The ends of a drone's landing skids need shoes, 6,000 a year. They close the tube, soften the touchdown and keep the skid's clamps off the ground.

What they fit: a straight aluminium tube, 20 mm outside, 17 mm inside, with a smooth anodised surface. From the tube's end, 228 mm are free before the first clamp.

What they must do:
- carry the tube's axis 15 mm above the ground;
- take 353 N at one end in a tail-first landing;
- slide over grass and kerbs without catching;
- stay on by themselves, yet come off by hand in the workshop, with no adhesive or screws;
- last for years in sun and rain.

Sun, rain and repeated knocks suggest EPDM, moulded in one piece.

The outside is 30 mm across, which puts the axis at 15 mm and leaves 5 mm of rubber under the tube. The cap is 62 mm long with a 5 mm end wall, so 57 mm sit on the tube and spread the load. The front edge has a 5 mm radius and the last 8 mm taper toward the tube, so that grass slips past in both directions.

Grip comes from the bore. Its inner 22 mm are 19 mm wide, 5% under the tube, and squeeze it. The rest is almost the tube's size, so the cap starts easily by hand and turns tight only at the end. Whether squeeze alone holds in long grass has to be tested.

The model, in FreeCAD:

```python
"""Skid cap, standing on its closed end: z runs along the tube, whose end sits at z = 5. The inner end of its bore is 5 percent under the skid's size"""

import FreeCAD as App
import Part
from FreeCAD import Vector

LEAD_IN = 0.6
STRETCH = 0.08
BEAD = 0.5  # by which the gripping band's radius is under the tube's
SKID_Z = 15
LEG_D = 20
SKID_CAP_L = 62
SKID_CAP_END = 5


def turned(profile):
    """A profile of (radius, z) revolved about z."""
    points = [Vector(r, 0, z) for r, z in profile]
    face = Part.Face(Part.makePolygon(points + points[:1]))
    solid = face.revolve(Vector(0, 0, 0), Vector(0, 0, 1), 360)
    return Part.makeSolid(solid.Shells[0])


bore, grip = (LEG_D - STRETCH) / 2, LEG_D / 2 - BEAD
cap = turned([(0, 0), (SKID_Z, 0), (SKID_Z, SKID_CAP_L - 8), (LEG_D / 2 + 2, SKID_CAP_L), (0, SKID_CAP_L)])
cap = cap.makeFillet(5, [e for e in cap.Edges if e.CenterOfMass.z < 0.001])
cap = cap.cut(turned([(0, SKID_CAP_END), (grip, SKID_CAP_END), (grip, 27), (bore, 30), (bore, SKID_CAP_L - LEAD_IN), (bore + LEAD_IN, SKID_CAP_L), (0, SKID_CAP_L)]))

result = cap
Part.show(result)
```
